Two angular contact bearings, 40 x 80 x 18 mm, sit back to back in one housing bore of 80.02 mm. Their outer rings must be held 64 mm apart.

- Bearing faces toward the gap: flat from 64.75 to 77.8 mm diameter.
- A separate sleeve, 50 mm outside, turns with the shaft in the same gap and sets the inner rings' distance. The difference between the two lengths sets the preload, so it must be controlled to microns.
- The part stands still and passes a clamping force of 10 kN.
- It must slide into the bore by hand.
- Dry, up to 80 °C.
- 200 needed each year.

A plain ring does this, turned in 304 stainless and then ground on both end faces. It is ground together with the inner sleeve, since only the difference in their lengths matters to the preload.

The outside is 79.9 mm, so it slides into the 80.02 mm bore with 0.12 mm of play; the bearings do the centring. The bore is 68 mm, which leaves 9 mm a side to the turning sleeve. With 0.3 mm chamfers the ring bears on the bearing face from 68.6 to 77.8 mm: 1,058 mm², or 9.5 N/mm² under 10 kN. Over its 1,382 mm² section and 64 mm length, the clamp shortens it by about 0.002 mm, which the grinder can allow for.

The part in build123d (millimetres):

```python
"""Outer spacer."""

from math import dist
from build123d import *

BEARING_W = 18
BEARING_Z = (63, 145)
SPACER_Z = BEARING_Z[0] + BEARING_W
SPACER_L = BEARING_Z[1] - SPACER_Z
OUTER_SPACER = (79.9, 68, SPACER_L)  # outside, bore, length


def corners(profile):
    """The profile's points, with its chamfers cut."""
    points = []
    for k, (d, z, *cut) in enumerate(profile):
        if not cut:
            points.append((d, z))
            continue
        for d1, z1, *_ in (profile[k - 1], profile[(k + 1) % len(profile)]):
            share = cut[0] / dist((d / 2, z), (d1 / 2, z1))
            points.append((d + (d1 - d) * share, z + (z1 - z) * share))
    return points


def section(profile):
    with BuildSketch(Plane.XZ, mode=Mode.PRIVATE) as half:
        Polygon(*[(d / 2, z) for d, z in corners(profile)], align=None)
    return half.sketch


def band(outside, bore, start, end, *cut):
    return [(bore, start, *cut), (outside, start, *cut), (outside, end, *cut), (bore, end, *cut)]


def make_ring(outside, bore, length, *cut):
    with BuildPart() as ring:
        revolve(section(band(outside, bore, 0, length, *cut)))
    return ring.part


result = make_ring(*OUTER_SPACER, 0.3)
```
